- Passes the motor's torque, up to 0.9 N m either way, to a ball screw at up to 3,500 rpm without play.
- Datum: the axis's motor face; distances are toward the motor.
- Takes a size 14 curved-jaw spider, 30 mm across: three jaws, root face at 15.5 mm, tips at 27 mm.
- Screw journal: 8 mm, plain, ends at 8 mm, with an M4 thread in its end.
- A 12 mm spacer ends 1 mm behind the datum. The hub must press it, and the bearing behind it, against the shaft's shoulder.
- The hub turns in a 32 mm opening.
- All screws must be reached from the motor side or from above.
- 5,000 a year, indoors.

Torque without play rules out a loose key, and a set screw would mark the journal. I clamp the bore with a slit 1 mm wide and a tangential M4 screw, 10 mm off the axis. At 3 N m of tightening that screw pulls about 3.7 kN; with friction of 0.1 on 8 mm the grip is near 3 N m, less what the hub's own stiffness takes. That leaves ample room over 0.9 N m.

A second M4 screw on the axis draws hub, spacer and bearing against the shoulder. Its head sinks 0.3 mm below the root face, clear of the spider. The bore is 9.5 mm deep for 9 mm of journal, so the hub bottoms on the spacer and not on the shaft.

The body is turned from 6061 bar and the three jaws are milled, with hollow flanks of radius 10 for the spider and 1.1 mm chamfers that help the halves engage. The slit comes last, when the bore is finished.

CAD program (build123d, mm):

```python
"""Coupling hub. The face between the jaws is z = 0."""

from math import radians, tan
from build123d import *

LEAD_IN = 0.3
DRILL_POINT = 118
CLEARANCE = {2: 2.4, 3: 3.4, 4: 4.5}
HUB_D = 30
HUB_SLIT = 1
HUB_L = 16.5
JAWS, JAW_L, JAW_INNER, JAW_INNER_W, JAW_OUTER_W = 3, 11.5, 9, 3.3, 9.9
JAW_FLANK_R, JAW_RUN_OUT, JAW_CHAMFER, JAW_ROOT_R = 10, 12, 1.1, 0.4
HUB_MOUTH_D, HUB_SEAT_D = 10, 7.6
HUB_MOUTH_DEPTH, HUB_SEAT_DEPTH, HUB_BORE_DEPTH = 2.5, 4.3, 9.5
PINCH_X, PINCH_SEAT = -10, 4.3
PINCH_Z, PINCH_NOTCH_W = 8.5, 7.6
FIXED_BEARING = (8, 22, 11)
HANGING = (Align.CENTER, Align.CENTER, Align.MAX)


def slope(length, degrees):
    return length * tan(radians(degrees))


def outline(corners, plane=Plane.XY):
    """A polygon through (u, v) or (u, v, corner radius)."""
    with BuildSketch(plane) as sketch:
        with BuildLine():
            FilletPolyline([c[:2] for c in corners], radius=[c[2] if len(c) > 2 else 0 for c in corners], close=True)
        make_face()
    return sketch.sketch


def turned(corners):
    """The half section (radius, z) of a round piece."""
    return outline(corners, Plane.XZ)


def drilled(steps, mouth=0.0, point=True):
    """A hole down from z = 0 through steps of (diameter, depth), with a countersunk mouth and the drill's point."""
    corners, top = [(0, 0)], 0
    if mouth:
        corners.append((steps[0][0] / 2 + mouth, 0))
        top = mouth
    for d, depth in steps:
        corners += [(d / 2, -top), (d / 2, -depth)]
        top = depth
    corners.append((0, -top - (slope(steps[-1][0] / 2, 90 - DRILL_POINT / 2) if point else 0)))
    with BuildPart() as hole:
        revolve(turned(corners), Axis.Z)
    return hole.part


def jaw_outline():
    """The corners of the jaw on +x, running out past the rim: inner face, end of the hollow flank, and that flank's centre."""
    inner, rim = Vector(JAW_INNER, JAW_INNER_W / 2), Vector((HUB_D**2 - JAW_OUTER_W**2) ** 0.5 / 2, JAW_OUTER_W / 2)
    chord = rim - inner
    centre = (inner + rim) / 2 + chord.normalized().rotate(Axis.Z, 90) * (JAW_FLANK_R**2 - chord.length**2 / 4) ** 0.5
    return inner, centre + (rim - centre).rotate(Axis.Z, JAW_RUN_OUT), centre


inner, outer, _ = jaw_outline()
r, edge = HUB_D / 2, LEAD_IN
with BuildSketch() as jaw:
    with BuildLine():
        flank = RadiusArc(inner, outer, -JAW_FLANK_R)
        mirror(flank, Plane.XZ)
        Line(inner, (inner.X, -inner.Y))
        Polyline(outer, (outer.X + 3, outer.Y), (outer.X + 3, -outer.Y), (outer.X, -outer.Y))
    make_face()
with BuildPart() as hub:
    Cylinder(HUB_D, HUB_L, align=HANGING)
    with BuildSketch():
        with PolarLocations(0, JAWS, start_angle=-90):
            add(jaw.sketch)
    extrude(amount=JAW_L)
    chamfer(hub.edges().group_by(Axis.Z)[-1], JAW_CHAMFER)
    fillet([e for wire in hub.faces().filter_by(Plane.XY).sort_by(Axis.Z)[1].inner_wires() for e in wire.edges()], JAW_ROOT_R)
    revolve(turned([(0, -HUB_L), (r - edge, -HUB_L), (r, edge - HUB_L), (r, JAW_L - JAW_CHAMFER), (r - JAW_CHAMFER - 1, JAW_L + 1), (0, JAW_L + 1)]), Axis.Z, mode=Mode.INTERSECT)
    # seat of the central screw, and the bore for the journal
    add(drilled([(HUB_MOUTH_D, HUB_MOUTH_DEPTH), (HUB_SEAT_D, HUB_SEAT_DEPTH), (CLEARANCE[4], HUB_L)]), mode=Mode.SUBTRACT)
    with Locations(Location((0, 0, -HUB_L), (180, 0, 0))):
        add(drilled([(FIXED_BEARING[0], HUB_BORE_DEPTH)], mouth=LEAD_IN, point=False), mode=Mode.SUBTRACT)
    # slit, and the notch, hole and thread of the screw that closes it
    Box(HUB_D, HUB_SLIT, 4 * HUB_L, align=(Align.MAX, Align.CENTER, Align.CENTER), mode=Mode.SUBTRACT)
    seat = Plane((PINCH_X, PINCH_SEAT, -PINCH_Z), x_dir=(1, 0, 0), z_dir=(0, 1, 0))
    with BuildSketch(seat):
        SlotCenterPoint((-HUB_D / 4, 0), (0, 0), PINCH_NOTCH_W)
    extrude(amount=HUB_D, mode=Mode.SUBTRACT)
    with Locations(seat):
        add(drilled([(CLEARANCE[4], PINCH_SEAT), (4, HUB_D)]), mode=Mode.SUBTRACT)

result = hub.part
```
